- Turning body of a 20 kg robot arm. Datum: vertical J1 axis at the reducer's flange face; x forward, y left, z up.
- J1 reducer below: 199 pilot, 250 flange, fourteen M10 threads on 233, angles free.
- J1 motor upright at y 120, face z 48; 110 pilot, four M8 on 145.
- On J1: 188 gear at z 11–25, 100 bearing at z 28–38, 90 seal at z 40–48.
- J2 axis along y at x 150, z 213: reducer face y −85 (202 pilot, sixteen M8 on 220); same motor, face y −28.
- J2 stops: 42 mm bumper, 185 up the arm from J2 and 6 behind the arm's centreline, y −112 to −88; 22 kN just past −100° and +160°.
- J1 stop block: 72 × 25 foot, at radius 140, 194° from x toward y, opposite the base's stop post; 17 kN.
- Cable post at x −92, y 12, z 48; cable tray on two M6 at x −90 ± 18, y −75, z 41.
- Peak torque: J1 2,450, J2 4,000 N m.
- IP54; 3,000 yearly.

Two large reducers at right angles need a stiff body with true bores. Cast iron, sand cast, gives thick walls and ribs in one piece, and the mould parts through the shoulder wall.

The deck is a shallow box over the J1 gear. Reducer pilot, bearing seat and seal seat are all bored from below, so they share one axis. The fourteen M10 holes are spaced unevenly to miss the pinion and the shoulder wall.

The shoulder wall is 38 mm thick. Under the J2 motor a buttress brings it to 52 mm, because the arm's sideways swing bends the wall there when J1 starts and stops. A 26 mm blend leads the wall into the deck.

Two cast lugs meet the J2 bumper. The rear one has a rib and flares into the wall to spread its 22 kN. The J1 stop block sits in a pocket 14 mm deep, so the iron takes the side force and the screws only keep the block from tipping out.

CAD program (build123d, mm):

```python
"""Turret. Here z = 0 is the floor under the robot; the brief's datum, the J1 reducer's flange face, is at z = 312."""

from dataclasses import dataclass
from functools import cache
from math import acos, atan2, copysign, cos, degrees, hypot, radians, sin, tan
from build123d import *

J2_OUT = 150
J2_HIGH = 525
DRAFT = 1.5
LEAD_IN = 0.5
PITCH = {3: 0.5, 4: 0.7, 5: 0.8, 6: 1, 8: 1.25, 10: 1.5, 12: 1.75, 16: 2}
CLEAR = {3: 3.4, 4: 4.5, 5: 5.5, 6: 6.6, 8: 9, 10: 11, 12: 13.5, 16: 18}
CAP_HEAD = {3: (5.5, 2.5), 4: (7, 3), 5: (8.5, 4), 6: (10, 5), 8: (13, 6), 10: (16, 8), 12: (18, 10), 16: (24, 14)}  # ISO 4762: head, key


def polar(radius, angle, centre=(0, 0)):
    return centre[0] + radius * cos(radians(angle)), centre[1] + radius * sin(radians(angle))


def bolt_circle(diameter, count, first=0.0, centre=(0, 0)):
    return [polar(diameter / 2, first + 360 * k / count, centre) for k in range(count)]


def grid(us, vs):
    return [(u, v) for u in us for v in vs]


BIG_PILOT = 110
BIG_CIRCLE = 145
J1_MODULE = 2
J1_PINION = 28
J1_WHEEL = 92
J1_PILOT = 199
J1_CASE_CIRCLE = 233
J1_CASE_SCREWS = [polar(J1_CASE_CIRCLE / 2, a) for a in (3, 14, 25, 42, 57, 123, 135, 156, 177, 198, 216, 235, 274, 285)]  # clear of the pinion and the shoulder wall
J1_TUBE = 70
TURRET_Z, DECK_Z, MOTOR_SEAT_Z, GEAR_ROOF_Z, TURRET_PARTING = 312, 356, 360, 340, -62
J1_MOTOR_AT = (0, J1_MODULE * (J1_PINION + J1_WHEEL) / 2)
TUBE_SEAL = (J1_TUBE, 90, 8)
TUBE_SEAL_DEEP = 48
STOP_WAY = 14
BLOCK_R = 140
BLOCK_WIDE = 25
BLOCK_LONG = 72
BLOCK_DEEP = 14
STOP_SCREWS = grid((0,), ((BLOCK_WIDE - BLOCK_LONG) / 2, (BLOCK_LONG - BLOCK_WIDE) / 2))
EYE_AT = (-153, 10)
EYE_SEAT = 26
TRAY_X = -90
TRAY_Z = 353
TRAY_TIE_Y = -112
TRAY_SCREWS = grid((TRAY_X - 18, TRAY_X + 18), (-75,))
POST_AT = (-92, 12)
POST_SCREWS = grid((22,), (-18, 18))
SHOULDER_R = 132
J2_MOTOR_Y = -28
J2_CASE_Y = -85
J2_PILOT = 202
J2_CASE_SCREWS = bolt_circle(220, 16, 11.25)
GREASE_AT, WALL_BLEND, WALL_BLEND_OUT = (8, 489), 26, 106
WALL_FOOT, BUTTRESS_X, BUTTRESS_Y, BUTTRESS_TOP, BUTTRESS_R = 335, 54, J2_MOTOR_Y - 2, 510, 5
WALL_FRONT = [(138, WALL_FOOT, 8), (232, 432, 8)]


def half_section(points):
    """Half of a round piece, from (radius, height) points, in the XZ plane."""
    with BuildSketch(Plane.XZ) as sketch:
        with BuildLine():
            Polyline(*points, close=True)
        make_face()
    return sketch.sketch


def rounded(corners):
    """The corner circles of a polygon of (u, v, radius) corners; hollow corners get a negative radius."""
    if sum(a[0] * b[1] - b[0] * a[1] for a, b in zip(corners, corners[1:] + corners[:1])) < 0:
        corners = corners[::-1]
    circles = []
    for k, (u, v, r) in enumerate(corners):
        a, b = ((Vector(*corners[i % len(corners)][:2]) - Vector(u, v)).normalized() for i in (k - 1, k + 1))
        centre = Vector(u, v) + (a + b) * (r / abs(a.cross(b).Z))
        circles.append((centre.X, centre.Y, copysign(r, b.cross(a).Z)))
    return circles


def oblong(u0, v0, u1, v1, r):
    return rounded([(u0, v0, r), (u1, v0, r), (u1, v1, r), (u0, v1, r)])


def belt(circles, inset=0.0):
    """The face within a line that runs anticlockwise round (u, v, radius) circles."""
    circles = [(u, v, r - inset) for u, v, r in circles]
    pairs = list(zip(circles, circles[1:] + circles[:1]))
    ways = [degrees(atan2(b[1] - a[1], b[0] - a[0]) - acos((a[2] - b[2]) / hypot(b[0] - a[0], b[1] - a[1]))) for a, b in pairs]
    edges = []
    for k, (a, b) in enumerate(pairs):
        if a[2]:
            turn = (ways[k] - ways[k - 1]) % copysign(360, a[2])
            edges.append(Edge.make_three_point_arc(*(polar(a[2], ways[k - 1] + turn * t, a) for t in (0, 0.5, 1))))
        edges.append(Edge.make_line(polar(a[2], ways[k], a), polar(b[2], ways[k], b)))
    return Face(Wire(edges))


@dataclass
class Side:
    """A flat place on a piece: the plane that it is sketched on, and the way out of the metal."""
    plane: Plane
    out: Vector

    def at(self, place=(0, 0), depth=0.0):
        return Location(Plane(self.plane.from_local_coords(tuple(place[:2])) - self.out * depth, self.plane.x_dir, self.out))

    def sketch(self, face, depth=0.0):
        return Pos(self.out * -depth) * (self.plane * face)

    def deeper(self, depth):
        return Side(Plane(self.plane.origin - self.out * depth, self.plane.x_dir, self.plane.z_dir), self.out)


def side(name, level, centre=(0, 0)):
    """The side that looks along "+X", "-Y" and so on; places on it are the other two of x, y, z, from centre."""
    flat, unit = {"X": (Plane.YZ, Vector(1, 0, 0)), "Y": (Plane.XZ, Vector(0, 1, 0)), "Z": (Plane.XY, Vector(0, 0, 1))}[name[1]]
    return Side(Plane(unit * level + flat.from_local_coords(centre), flat.x_dir, flat.z_dir), unit * (1 if name[0] == "+" else -1))


def pad(on, circles, height, edge=0.0, draft=DRAFT):
    """A drafted boss that stands on a side, with its top edge rounded."""
    with BuildPart() as boss:
        loft([on.sketch(belt(circles)), on.sketch(belt(circles, height * tan(radians(draft))), -height)], ruled=True)
        if edge:
            fillet(boss.faces().sort_by(Axis((0, 0, 0), on.out))[-1].edges(), edge)
    return boss.part


def pads(axis, parting, circles, low, high, edge=0.0, draft=DRAFT):
    """A wall that is drafted both ways from the parting."""
    return [pad(side("-" + axis, parting), circles, parting - low, edge, draft), pad(side("+" + axis, parting), circles, high - parting, edge, draft)]


def hub(on, corners):
    """A round body about a side's centre, from (radius, height, corner radius) points."""
    return Solid.revolve(Plane.XZ * belt(rounded(corners)), 360, Axis.Z).moved(on.at())


@dataclass
class Facing:
    """A face milled flat: all that stands on the side between two corners is taken off."""
    name: str
    on: Side
    corners: tuple
    stock: float = 4

    def cut(self):
        extrude(self.on.sketch(belt(oblong(*self.corners, 0))), self.stock, dir=self.on.out, mode=Mode.SUBTRACT)


@dataclass
class Pocket:
    """A milled pocket whose floor is the side."""
    name: str
    on: Side
    circles: list
    stock: float

    def cut(self):
        extrude(self.on.sketch(belt(self.circles)), self.stock, dir=self.on.out, mode=Mode.SUBTRACT)


@dataclass
class Bore:
    """A round seat from mouth to depth below the side; rough is what is open before it is cut. A fit has a lead-in where a cutter reaches it."""
    name: str
    on: Side
    d: float
    depth: float
    rough: float = 0
    mouth: float = 0
    place: tuple = (0, 0)
    fit: bool = True
    lead_in: bool = True

    def cut(self):
        r = self.d / 2
        lead = [(r + LEAD_IN, 0), (r + LEAD_IN, -self.mouth), (r, -self.mouth - LEAD_IN)][not self.mouth:] if self.fit and self.lead_in else [(r, 0)]
        where = self.on.at(self.place)
        revolve(where * half_section([(0, 0), *lead, (r, -self.depth), (0, -self.depth)]), where.z_axis, mode=Mode.SUBTRACT)


@dataclass
class Holes:
    """Drilled holes. thread: (size, depth); head: (diameter, height) of a counterbore that stands on the side; sink: a countersink's diameter."""
    name: str
    on: Side
    places: list
    d: float
    depth: float
    thread: tuple = None
    head: tuple = None
    sink: float = 0
    reamed: bool = False

    def cut(self):
        r, wide = self.d / 2, (self.thread[0] if self.thread else self.d) / 2
        points = [(0, self.head[1]), (self.head[0] / 2, self.head[1]), (self.head[0] / 2, 0)] if self.head else [(0, 0)]
        points += [(self.sink / 2, 0), (wide, wide - self.sink / 2)] if self.sink else [(wide, 0)]
        if self.thread:
            points += [(wide, -self.thread[1]), (r, -self.thread[1])]
        points += [(r, -self.depth), (0, -self.depth - r * tan(radians(20)))]
        hole = Solid.revolve(half_section(points).face(), 360, Axis.Z)
        with Locations(*(self.on.at(p) for p in self.places)):
            add(hole, mode=Mode.SUBTRACT)


def tapped(name, on, places, size, depth, head=None):
    return Holes(name, on, places, round(size - PITCH[size] + 0.01, 1), depth + 2 * PITCH[size], (size, depth), head)


def tooling_holes(on, places, size, depth):
    """Tapped through holes by which a casting is screwed down for milling."""
    return tapped("tooling holes", on, places, size, depth)


def clear(name, on, places, size, depth, sunk=0.0):
    """Clearance holes for cap screws, whose heads lie in a counterbore if metal stands sunk high on the side."""
    return Holes(name, on, places, CLEAR[size], depth, head=(CAP_HEAD[size][0] + (2 if size > 6 else 1), sunk) if sunk else None)


def machine(features):
    for feature in features:
        feature.cut()


def turret_side(name, level):
    return side(name, level, (J2_OUT, J2_HIGH))


def deck(corners, low, high, edge):
    """A slab of the turret, whose top falls and bottom rises by one degree to both sides of the parting."""
    with BuildPart() as slab:
        for way in (1, -1):
            half = Solid.extrude(Pos(0, 0, low - 9) * belt(rounded(corners)), (0, 0, high - low + 18))
            half = half.split(Plane((0, TURRET_PARTING, high), z_dir=(0, *polar(1, -90 - way))))
            half = half.fillet(edge, half.faces().sort_by(Axis.Z)[-1].edges())
            add(half.split(Plane((0, TURRET_PARTING, low), z_dir=(0, *polar(1, 90 + way)))).split(Plane((0, TURRET_PARTING, 0), z_dir=(0, way, 0))))
    return slab.part


@cache
def turret_skin():
    p = TURRET_PARTING
    with BuildPart() as skin:
        add(deck([(-174, p, 200), (-172, -86, 12), (-128, -90, 10), (-70, -136, 70), (70, -136, 60), (146, p - 14, 30), (136, 50, 90), (80, 118, 20), (76, 194, 22),
                  (-76, 194, 22), (-79, 134, 10), (-112, 100, 60), (-171, 22, 14)], TURRET_Z - 5.8, DECK_Z, 4))
        add(deck([(-95, p - 10, 10), (74, p - 10, 10), (69, 189, 14), (-69, 189, 14), (-71, 62, 8), (-92, 48, 8)], GEAR_ROOF_Z, MOTOR_SEAT_Z + 7, 3))
        add(pads("Y", p, rounded([(-26, WALL_FOOT, 8), *WALL_FRONT, (150, 556, 8), (-6, 550, 8), (-20, 478, 40)]), -82, -44, 5))
        add(pad(side("+Y", p), rounded([(BUTTRESS_X, WALL_FOOT, 8), *WALL_FRONT, (BUTTRESS_X, BUTTRESS_TOP, 8)]), BUTTRESS_Y - p, BUTTRESS_R))
        add(hub(turret_side("+Y", 0), [(0, J2_CASE_Y - 3, 0), (SHOULDER_R - 1, J2_CASE_Y - 3, 5), (SHOULDER_R, p, 0), (SHOULDER_R - 0.5, -48, 8),
                                       (98, J2_MOTOR_Y + 3, 0), (0, J2_MOTOR_Y + 3, 0)]))
        add(pad(side("-Y", p), rounded([(-52, 447, 7), (-38, 418, 7), (4, 444, 7), (-8, 474, 7)]), 52, 4))  # J2's rear stop and its rib
        add(pad(side("-Y", p), rounded([(-40, 340, 6), (-8, 340, 6), (-14, 445, 6), (-36, 435, 6)]), 46, 4))
        blend = {-78: [(-2, 466, 8), (-12, 425, 8), (18, 446, 12)], -108: [(-13, 461, 5), (-16, 443, 5), (-6, 446, 5)]}
        loft([side("-Y", y).sketch(belt(circles)) for y, circles in blend.items()], ruled=True)  # the stop flares into the wall
        with BuildSketch(Plane.XZ.rotated((0, 0, -103))):  # and the wall into the deck
            with Locations((WALL_BLEND_OUT, DECK_Z - 2.5 + WALL_BLEND)):
                Rectangle(WALL_BLEND + 2, WALL_BLEND + 2, align=Align.MAX)
                Circle(WALL_BLEND, mode=Mode.SUBTRACT)
        revolve(axis=Axis.Z, revolution_arc=54)
        add(pads("Y", p, rounded([(120, 322, 6), (203, 322, 6), (187, 370, 6), (125, 378, 6)]), p - 52, -46, 3))  # J2's front stop
        add(hub(side("-Y", p, GREASE_AT), [(0, 0, 0), (14, 0, 0), (13, 29, 2), (0, 29, 0)]))  # grease boss
        loft([side("+Y", y).sketch(belt(oblong(87 - half, 335, 87 + half, high, 5))) for y, half, high in ((-50, 10, 425), (62, 7, 350))], ruled=True)
        fillet(skin.edges().filter_by(Axis.X).sort_by_distance((WALL_FRONT[0][0], BUTTRESS_Y, DECK_Z))[0], BUTTRESS_R)  # the buttress's foot
        add(hub(turret_side("+Y", 0), [(0, -90, 0), (98, -90, 0), (97, p - 1, 5), (51, p - 1, 0), (52.5, -20, 0), (0, -20, 0)]), mode=Mode.SUBTRACT)
    return skin.part


@cache
def turret_room():
    return hub(side("+Z", 0), [(0, 300, 0), (95, 300, 0), (95, GEAR_ROOF_Z - 3, 4), (38, GEAR_ROOF_Z - 3, 0), (38, 372, 0), (0, 372, 0)])


BIG_SCREWS = bolt_circle(BIG_CIRCLE, 4, 45)
TURRET_SOLE, J1_MOTOR_SEAT = side("-Z", TURRET_Z), side("+Z", MOTOR_SEAT_Z, J1_MOTOR_AT)
BLOCK_SEAT = Side(Plane((*polar(-BLOCK_R, STOP_WAY), TURRET_Z + BLOCK_DEEP), (*polar(1, STOP_WAY), 0), (0, 0, 1)), Vector(0, 0, -1))
J2_CASE_SEAT, J2_MOTOR_SEAT = turret_side("-Y", J2_CASE_Y), turret_side("+Y", J2_MOTOR_Y)
J1_PLUG, J2_PLUG = side("+Y", 194, (0, 334)), side("-Y", -89.5, GREASE_AT)
J1_VENT, J2_INLET = side("+Z", 365.8, (62, 14)), side("+Y", J2_MOTOR_Y, (J2_OUT, J2_HIGH + 82))
TURRET = [
    Facing("sole", TURRET_SOLE, (-178, -140, 150, 198), 6),
    Bore("reducer pilot", TURRET_SOLE, J1_PILOT, GEAR_ROOF_Z - TURRET_Z, 76),
    Bore("centre gear bearing", TURRET_SOLE, 100, 38, 76, 28),
    Bore("tube seal", TURRET_SOLE, TUBE_SEAL[1], TUBE_SEAL_DEEP, 76, 38),
    Pocket("stop block", BLOCK_SEAT, [(*at, BLOCK_WIDE / 2 + 0.05) for at in STOP_SCREWS], BLOCK_DEEP),
    tapped("stop screws", BLOCK_SEAT, STOP_SCREWS, 8, 19),
    tooling_holes(TURRET_SOLE.deeper(-8), [(-162, -22), (-155, -68), (-86, 104), (86, 100)], 8, 55),
    Bore("reducer face", J2_CASE_SEAT.deeper(-3), 2 * SHOULDER_R - 1, 3, 194, fit=False),
    Bore("reducer pilot", J2_CASE_SEAT, J2_PILOT, 37, 102),
    tapped("reducer screws", J2_CASE_SEAT, J2_CASE_SCREWS, 8, 20),
    Holes("wall tooling holes", J2_CASE_SEAT, bolt_circle(244, 4), 6.8, J2_MOTOR_Y - J2_CASE_Y),
    tapped("spare port", J2_PLUG, [(0, 0)], 10, 11, head=(16, 2)),  # blind: the grease goes in beside the motor
    Facing("J2 motor face", J2_MOTOR_SEAT, (-106, -106, 106, 106), 3),
    Bore("J2 motor pilot", J2_MOTOR_SEAT, BIG_PILOT, 21, 102),
    tapped("J2 motor screws", J2_MOTOR_SEAT, BIG_SCREWS, 8, 14),
    tapped("J2 grease inlet", J2_INLET, [(0, 0)], 10, 23),
    tapped("grease vent", J1_VENT, [(0, 0)], 10, 29),
    tapped("grease inlet", J1_PLUG, [(0, 0)], 10, 11),
    Holes("grease way", J1_PLUG, [(0, 0)], 6.6, 44),
    Pocket("J1 motor face", J1_MOTOR_SEAT, oblong(-76, -68, 76, 74, 11), 6),
    Bore("J1 motor pilot", J1_MOTOR_SEAT, BIG_PILOT, 8),
    Bore("pinion room", J1_MOTOR_SEAT, 66, 41, 0, 8, fit=False),
    tapped("J1 motor screws", J1_MOTOR_SEAT, BIG_SCREWS, 8, 14),
    clear("case screws", side("+Z", GEAR_ROOF_Z), J1_CASE_SCREWS, 10, 29, sunk=28),
    Pocket("post seat", side("+Z", MOTOR_SEAT_Z), oblong(-106, -32, -54, 54, 11), 7),
    tapped("post screws", side("+Z", MOTOR_SEAT_Z, POST_AT), POST_SCREWS, 6, 11),
    Pocket("tray seat", side("+Z", TRAY_Z), oblong(TRAY_X - 35, -150, TRAY_X + 35, -60, 11), 14),
    Pocket("tie relief", side("+Z", TRAY_Z - 2), [(TRAY_X + x, TRAY_TIE_Y, 10.5) for x in (-22, 22)], 2),
    tapped("tray screws", side("+Z", TRAY_Z), TRAY_SCREWS, 6, 10),
    tapped("eye bolt", side("+Z", TRAY_Z), [EYE_AT], 10, 20, head=(EYE_SEAT, 3))]  # DIN 580 M10

with BuildPart() as turret:
    add(turret_skin())
    add(turret_room(), mode=Mode.SUBTRACT)
    machine(TURRET)

result = turret.part
```
